The pendant of our welding robot has a 5 m rubber lead, 9 mm thick. When it is not in use the lead must hang at the left end of the machine, off the floor and away from feet.

It is coiled in four turns, each about 200 mm wide and 420 mm high. The hook goes on the outer face of a flat 2 mm steel end panel, 240 mm above the panel's middle and 25 mm toward the rear. The coil must lift on and off with one hand and must not slide off when someone brushes past.

Allow for a 50 N tug at the outer end. We need 60 a year.

Four turns of 9 mm lead side by side need about 40 mm. A U-shaped channel, open at the top, gives 46 mm between its walls. The outer wall stands 23 mm above the floor, more than two lead diameters, so the coil stays in when it is knocked but still lifts out.

The hook is one strip of 2 mm DC01, 30 mm wide, laser-cut and folded twice. The inner wall, 25 mm high, lies flat on the panel and is welded there, so no screw heads can chafe the lead. Sharp cut edges would: the lead arches over the floor and bears on its two sides. All cut edges are therefore rounded to 0.5 mm, on the flat strip before it is folded. The outer wall's two upper corners are 50 mm out from the panel, where square ones could scratch a hand or a passing leg, so they are rounded to 5 mm. The inner wall's corners are the same, so the strip can be folded either way round.

A 50 N tug at the outer wall bends the floor with 2.4 N m. Its section modulus is 30 x 2² / 6 = 20 mm³, which gives 120 MPa. That is below the lowest yield usual for DC01, about 140 MPa.

The part in FreeCAD (millimetres):

```python
"""Lead hook. Carries the coiled lead of the pendant.

y points up, and z out from the panel's outer face at z = 0. The origin, on that face, level with the floor's underside and midway across the strip, goes 240 above the panel's middle and 25 toward the rear.
"""

import FreeCAD as App
import Part
from FreeCAD import Vector

PANEL_T = 2


def edges_at(shape, y, low, high):
    """Edges centred at height y, with a length between low and high."""
    return [e for e in shape.Edges if abs(e.CenterOfMass.y - y) < 1e-3 and low < e.Length < high]


# Bent sheet: the inside radius is PANEL_T
p = Part.makeBox(30, 25, 50, Vector(-15, 0, 0))
p = p.cut(Part.makeBox(30, 25, 50 - 2 * PANEL_T, Vector(-15, PANEL_T, PANEL_T)))
p = p.makeFillet(2 * PANEL_T, edges_at(p, 0, 29, 31))
p = p.makeFillet(PANEL_T, edges_at(p, PANEL_T, 29, 31))

p = p.makeFillet(5, edges_at(p, 25, 1, 3))  # upper corners of both walls
p = p.makeFillet(0.5, edges_at(p, 25, 19, 21))  # from the walls' tops it runs on round all cut edges

result = p
Part.show(result)
```
